A two-wheeled teaching robot is built as a stack. This plate divides its lower bay from its upper one and carries an autopilot and two small radios. All positions are from the plate's middle, x forward, y along the axle.

- Below: four posts at (±19.5, ±75), each taking an M3 screw from above.
- Above: four posts at (±12, ±75), each taking an M3 screw from below.
- The posts meet the plate through 7 mm washers.
- The autopilot, 42 × 62 mm, is centred at (0, 39). The radios cover y = −71 to −41.
- An eight-way lead drops through at (−4, −12). Its plug, 17.9 mm along x and 4.5 mm along y, must pass too.
- Another lead passes behind, beyond x = −27.
- Each upper post can press down with 25 N.
- The lower boards should stay visible. Ten are needed yearly, for indoor use.

Clear acrylic, laser cut, keeps the lower boards in view and gives all the openings in one operation.

The upper posts stand 7.5 mm inboard of the lower ones, so their 25 N bends the plate locally with 25 × 7.5 = 188 N mm. Even if only a 12 mm strip carries it, less the 3.4 mm hole, a 4 mm plate sees 188 / (8.6 × 4² / 6) = 8 MPa.

All eight post holes are 3.4 mm, for free M3 screws. Neighbouring holes keep 4.1 mm of material between them.

The lead passes through a round-ended slot of 22 × 8 mm. Round ends leave no sharp corners where acrylic could crack, and the plug still has over 1 mm at each end. The slot lies in the free strip between the autopilot and the radios.

At 162 × 50 mm the plate holds all three units and ends at least 2 mm short of the lead behind it.

The model, in OpenSCAD:

```openscad
// Middle deck.

$fn = 96;

deck_l = 162;
deck_w = 50;
deck_t = 4;
deck_corner = 2;
post_y = 75;
lower_post_x = 19.5;
upper_post_x = 12;
slot_at = [-4, -12];  // passes the eight-way plug through the middle deck
slot_l = 22;
slot_w = 8;
m3_clear = 3.4;
sides = [-1, 1];
lower_posts = [for (b = sides, a = sides) [a * lower_post_x, b * post_y]];
upper_posts = [for (b = sides, a = sides) [a * upper_post_x, b * post_y]];

module rounded_rectangle(w, l, r) {
    offset(r = r)
        square([w - 2 * r, l - 2 * r], center = true);
}

module slot(l, w) {
    hull()
        for (side = sides)
            translate([side * (l - w) / 2, 0])
                circle(d = w);
}

linear_extrude(height = deck_t)
    difference() {
        rounded_rectangle(deck_w, deck_l, deck_corner);
        for (p = concat(lower_posts, upper_posts))
            translate(p)
                circle(d = m3_clear);
        translate(slot_at)
            slot(slot_l, slot_w);
    }
```
